A sumo robot's front blade stands on two brackets; this is the right one. Measure x from the robot's centre line, y rearward from the decks' centre and z from the ring.

The base plate's top is at z 20 and its front edge at y −94. M3 screws come up through it at x 48, y −89.5 and −78.5. The blade's back starts at y −108.6, z 1 and leans rearward, 73 degrees to the ring. At x 67 it has an M3 screw from the front, 6 mm up its slope in a slot that lets the blade slide, and an M3 stud 52 mm up. The stud must be free to slide 1 mm up or down the slope.

A 10 mm pillar stands at x 68, y −78.5, and the tyre begins at x 76. A knock at the blade's end, outside this bracket, puts up to 170 N rearward on it. One a year.

The pillar stands right behind the blade's fixing points, so the web has to pass inside it, at x 56. From there the foot turns inward to the base's screws and the flange turns outward to the blade. That makes two bends in one laser-cut blank of 2 mm 5052 aluminium.

The web is a gusset in the plane of the knock. With 170 N at the stud, 31 mm above the base, the foot pivots on its rear edge and its front screw holds 170 × 31 / 15.5 = 340 N. That pull also bends the 2 mm foot beside the web. From a clinch nut's edge to the web's middle would be 6 mm, and some 10.5 mm of the foot's length takes the pull: 340 × 6 / (10.5 × 2² / 6) = 291 N/mm², where 5052-H32 yields at about 190. With clinch nuts the foot would stay bent after such a knock. So its screws go into a steel strip 20 × 12 × 3 with two M3 threads, glued on top of the foot over 3.4 holes. The strip holds the foot down as far as the bend, 3 mm from the web's middle, which halves the stress to 146 N/mm². A hit at the blade's end should still be tested.

A flat toe runs down from the flange to back the blade near its edge, where opponents hit. The stud gets a slot 3.4 wide with 1 mm of travel each way. The toe has a 4.2 hole for a clinch nut, so nobody has to hold a nut behind it; at the foot the strip's threads do the same.

The model, in CadQuery:

```python
"""Right blade bracket. The web lies on XY (the robot's y and z), its inner face at z = 0, which is the robot's x 56; the blade's flange rises to +z, the foot falls to -z."""

import math
import cadquery as cq

SHEET = 2  # aluminium 5052
BEND_R = 2
M3_CLEAR = 3.4
CLINCH_HOLE = 4.2
BASE_Z = 20
BASE_FRONT = -94
BLADE_ANGLE = 73
BLADE_Y, BLADE_GAP = -108.6, 1  # its back's lower edge
BLADE_BOLT_X, BLADE_SCREW_S = 67, 6
BLADE_STUD_S = 52  # the blade's stud, which slides in this bracket's slot
BLADE_SET = 1  # up or down: the gap is set on a shim, with the robot on its wheels, by the two screws in front
GUSSET_X = 56  # inner face of a blade bracket's web
GUSSET_BEND_S, GUSSET_FLANGE, GUSSET_TOP = (26, 64), 17, 12
GUSSET_TOE_S, GUSSET_TOE_Z = 1.5, 5
GUSSET_FOOT_Y, GUSSET_FOOT, GUSSET_HEEL = (BASE_FRONT, -74), 14, 42
GUSSET_BOLT_X, GUSSET_BOLT_Y = 48, (-89.5, -78.5)


def formed(plane, flange, length):
    """Bent sheet, its outer corner at the plane's origin: the web runs along x, the flange rises along y."""
    bend = BEND_R + SHEET
    return (
        cq.Workplane(plane)
        .moveTo(bend + 1, 0)
        .lineTo(bend, 0)
        .tangentArcPoint((0, bend), relative=False)
        .lineTo(0, flange)
        .lineTo(SHEET, flange)
        .lineTo(SHEET, bend)
        .tangentArcPoint((bend, SHEET), relative=False)
        .lineTo(bend + 1, SHEET)
        .close()
        .extrude(length)
    )


def slope(s, depth):
    """y and z of a point s up the blade and depth behind its back."""
    a = math.radians(BLADE_ANGLE)
    return BLADE_Y + s * math.cos(a) + depth * math.sin(a), BLADE_GAP + s * math.sin(a) - depth * math.cos(a)


def gusset_web():
    """Corners of a blade bracket's web in the robot's y and z, up to where its bends begin."""
    depth, floor = BEND_R + SHEET, BASE_Z + BEND_R + SHEET
    low, high = GUSSET_BEND_S
    front, back = GUSSET_FOOT_Y
    return [(front, floor), (back, floor), (back, GUSSET_HEEL), slope(high, GUSSET_TOP), slope(high, depth), slope(low, depth)]


low, high = GUSSET_BEND_S
front, back = GUSSET_FOOT_Y
a = math.radians(BLADE_ANGLE)
blade = cq.Plane(
    origin=(*slope(0, 0), 0),
    xDir=(math.cos(a), math.sin(a), 0),
    normal=(math.sin(a), -math.cos(a), 0),
)
across = cq.Plane(origin=(*slope(high, 0), 0), xDir=blade.zDir, normal=-blade.xDir)
heel = cq.Plane(origin=(back, BASE_Z, SHEET), xDir=(0, 1, 0), normal=(-1, 0, 0))

web = cq.Workplane("XY").polyline(gusset_web()).close().extrude(SHEET)
flange = formed(across, GUSSET_FLANGE, high - low)
# the toe backs the blade near its edge
toe = (
    cq.Workplane(blade)
    .moveTo(GUSSET_TOE_S, GUSSET_TOE_Z)
    .lineTo(low, GUSSET_TOE_Z)
    .lineTo(low, GUSSET_FLANGE)
    .lineTo(GUSSET_TOE_S, GUSSET_FLANGE)
    .close()
    .extrude(SHEET)
)
foot = formed(heel, GUSSET_FOOT + SHEET, back - front)

slot = (
    cq.Workplane(blade)
    .center(BLADE_STUD_S, BLADE_BOLT_X - GUSSET_X)
    .slot2D(2 * BLADE_SET + M3_CLEAR, M3_CLEAR)
    .extrude(SHEET)
)
clinch = (
    cq.Workplane(blade)
    .center(BLADE_SCREW_S, BLADE_BOLT_X - GUSSET_X)
    .circle(CLINCH_HOLE / 2)
    .extrude(SHEET)
)
# under the threads of the glued-on steel strip
bolts = (
    cq.Workplane("XZ", origin=(0, BASE_Z, 0))
    .pushPoints([(y, GUSSET_BOLT_X - GUSSET_X) for y in GUSSET_BOLT_Y])
    .circle(M3_CLEAR / 2)
    .extrude(-SHEET)
)

result = web.union(flange).union(toe).union(foot).cut(slot).cut(clinch).cut(bolts)
```
